Inside a robot's forearm this shaft takes a wrist motor's torque, 2.2 N m at peak and up to 5,730 rpm, to a belt pulley. Distances are from the motor's mounting face. The motor's coupling holds the shaft from 30 to 52 mm, a steady bearing's sleeve from 344 to 355 mm, and the pulley from 738 mm on. All three have hexagon sockets, 9.6 mm across flats. A set screw in the pulley presses on the shaft at 747.5 mm. A fixed post begins at 760 mm. The sleeve and the pulley are pushed on over the shaft's free end in full view, but their sockets may stand at any angle to it. Each robot has two, so 3,000 are needed a year.

Hexagon bar of 9.525 mm (3/8 in) fits the sockets as it comes, with no keys or splines to cut. It also slides lengthwise while the arm is put together. I saw it to 728 mm, from the end of the motor's own shaft, at 30 mm, to 758 mm, 2 mm short of the post.

The last 5 mm are ground to a six-sided nose, leaning 30° on each face. It finds the socket and turns it into line. The full hexagon still reaches 753 mm, past the set screw.

The longest free span is 383 mm, between steady and pulley. It whirls at about 8,300 rpm, against 5,730 in use. At 2.2 N m the shear stress is about 14 MPa. The shaft twists by roughly 1.2°, which the wrist's reducer then divides. 42CrMo4 keeps its edges under the set screws.

The model, in CadQuery:

```python
"""Quill."""

import math
import cadquery as cq

WRIST_MOTOR_REACH = 30
ARM_REAR = -50
FOREARM_FRONT = 703
QUILL_HEX = 9.525
BELT_ROOM = 31
QUILL_TIP = 26
QUILL_NOSE = (5, 30)
QUILL_LENGTH = FOREARM_FRONT + BELT_ROOM - QUILL_TIP - ARM_REAR - WRIST_MOTOR_REACH


def make_quill():
    """Its six-sided nose turns the steady's sleeve and the pulley into line as it enters.

    z = 0 is the end in the coupling, 30 mm from the motor's mounting face; the nose is at the top.
    """
    corners = QUILL_HEX / math.cos(math.radians(30))
    return (
        cq.Workplane("XY")
        .polygon(6, corners)
        .extrude(QUILL_LENGTH - QUILL_NOSE[0])
        .faces(">Z")
        .workplane()
        .polygon(6, corners)
        .extrude(QUILL_NOSE[0], taper=QUILL_NOSE[1])
    )


result = make_quill()
```
